This fitting joins a rubber suction cup that lifts 500 g to an M6 x 1 vacuum port with a flat seat, and is tightened to 1.5 N m on a sealing washer 10.6 mm outside and 1.2 mm thick, whose rubber lip has a 5.3 mm bore. Measured down from the neck's top, the cup has a 5.6 mm bore 6 mm long, then a 9.5 mm pocket whose conical floor closes to 5.6 mm within 2.2 mm. A lock ring with a 9.6 mm rib, 4 mm high, must pass the fitting's lower end before the cup goes on, and wait above the neck whenever a worn cup is changed; 20,000 fittings a year are needed.

The stem is 6.2 mm, a tenth over the neck's bore, so the rubber's squeeze seals. It is 10.4 mm long: 6 mm for the neck and 4.4 mm bare, where the 4 mm ring can hang.

The flange that holds the cup is 9.3 mm, the most that lets the 9.6 mm rib pass with 0.15 mm a side. Its nose starts at 4.4 mm, so it enters the 5.6 mm bore, and its edges are rounded at 0.5 mm where the neck slides over. The nose is only 1.5 mm long, to suit the pocket's floor, so the cup has to be buttoned on at a slant.

A 4.7 mm undercut keeps the washer's lip behind the thread. With the 3 mm air bore it has 10.3 mm², and about 1,250 N of tightening force gives 121 MPa. Brass hexagon bar of 12 mm gives the spanner flats and covers the washer; it is turned in two set-ups and nickel plated.

CAD program (FreeCAD, mm):

```python
"""Adapter M6."""

import math

import FreeCAD as App
import Part
from FreeCAD import Vector


class Thread:
    def __init__(self, d, relief):
        self.d = d
        self.relief = relief  # diameter of the undercut that keeps the gasket


class Adapter:
    """From the cup's end up: flange, stem, hexagon, undercut, thread."""

    def __init__(self, thread, bore, flange, flange_h, tip, nose_h, stem, stem_h,
                 flats, corners, hex_foot, hex_h, relief_h, thread_h):
        self.thread = thread
        self.bore = bore
        self.flange = flange
        self.flange_h = flange_h
        self.tip = tip  # a cone under the flange enters the neck with this end, and opens it
        self.nose_h = nose_h
        self.stem = stem
        self.stem_h = stem_h
        self.flats = flats
        self.corners = corners  # the hexagon's corners are turned to this diameter
        self.hex_foot = hex_foot  # diameter at which the hexagon's lower bevel starts
        self.hex_h = hex_h
        self.relief_h = relief_h
        self.thread_h = thread_h  # with the undercut

    @property
    def hex_z(self):
        return self.flange_h + self.stem_h

    @property
    def seat_z(self):
        return self.hex_z + self.hex_h

    @property
    def length(self):
        return self.seat_z + self.thread_h


M6 = Thread(d=6, relief=4.7)
ADAPTER_M6 = Adapter(M6, flats=12, corners=13.5, hex_foot=13, hex_h=7, relief_h=1.5, thread_h=8, bore=3, stem=6.2, stem_h=10.4,
                     flange=9.3,
                     flange_h=2.4, tip=4.4, nose_h=1.5)
THREAD_FLANK = 30  # degrees
HEX_BEVEL = 30  # degrees, at both ends of a hexagon
HEX_FACE_INSET = 0.1  # the round end face lies this far inside the flats
FLANGE_R = 0.5  # on both edges of a flange, over which the neck slides
MOUTH = 0.25  # chamfer at both ends of an air bore


def turned_section(corners):
    """A half section through corners (diameter, z)."""
    points = [Vector(0, d / 2, z) for d, z in corners]
    return Part.Face(Part.makePolygon(points + points[:1]))


def hex_corners(flats, corners, z0, z1, foot=None):
    """The turned outline of a hexagon from z0 to z1: bevel, corners, bevel."""
    face = flats - 2 * HEX_FACE_INSET
    foot = foot or face
    rise, drop = [(corners - d) / 2 * math.tan(math.radians(HEX_BEVEL)) for d in (foot, face)]
    return [(foot, z0), (corners, z0 + rise), (corners, z1 - drop), (face, z1)]


def thread_corners(thread, root_z, tip_z):
    """A thread from its undercut to its tip: it rises at its flank's angle, and ends in a 45 degree chamfer."""
    lead = math.copysign((thread.d - thread.relief) / 2, tip_z - root_z)
    flank = lead * math.tan(math.radians(THREAD_FLANK))
    return [(thread.relief, root_z), (thread.d, root_z + flank), (thread.d, tip_z - lead), (thread.relief, tip_z)]


def bore_corners(bore, length):
    """An air bore from the top down, with a chamfer at each mouth."""
    return [(bore + 2 * MOUTH, length), (bore, length - MOUTH), (bore, MOUTH), (bore + 2 * MOUTH, 0)]


a = ADAPTER_M6

nose, back = (a.flange, a.nose_h), (a.flange, a.flange_h)
outline = [(a.tip, 0), nose, back, (a.stem, a.flange_h), (a.stem, a.hex_z), *hex_corners(a.flats, a.corners, a.hex_z, a.seat_z, a.hex_foot),
           (a.thread.relief, a.seat_z), *thread_corners(a.thread, a.seat_z + a.relief_h, a.length), *bore_corners(a.bore, a.length)]

turned = turned_section(outline).revolve(Vector(0, 0, 0), Vector(0, 0, 1), 360)
flange_edges = [e for e in turned.Edges
                if isinstance(e.Curve, Part.Circle) and abs(e.Curve.Radius - a.flange / 2) < 1e-6]
turned = turned.makeFillet(FLANGE_R, flange_edges)

hex_r = a.flats / 2 / math.cos(math.radians(30))
hex_points = [Vector(hex_r * math.cos(math.radians(60 * i)), hex_r * math.sin(math.radians(60 * i)), 0) for i in range(6)]
hexagon = Part.Face(Part.makePolygon(hex_points + hex_points[:1])).extrude(Vector(0, 0, a.length))

result = hexagon.common(turned)
Part.show(result)
```
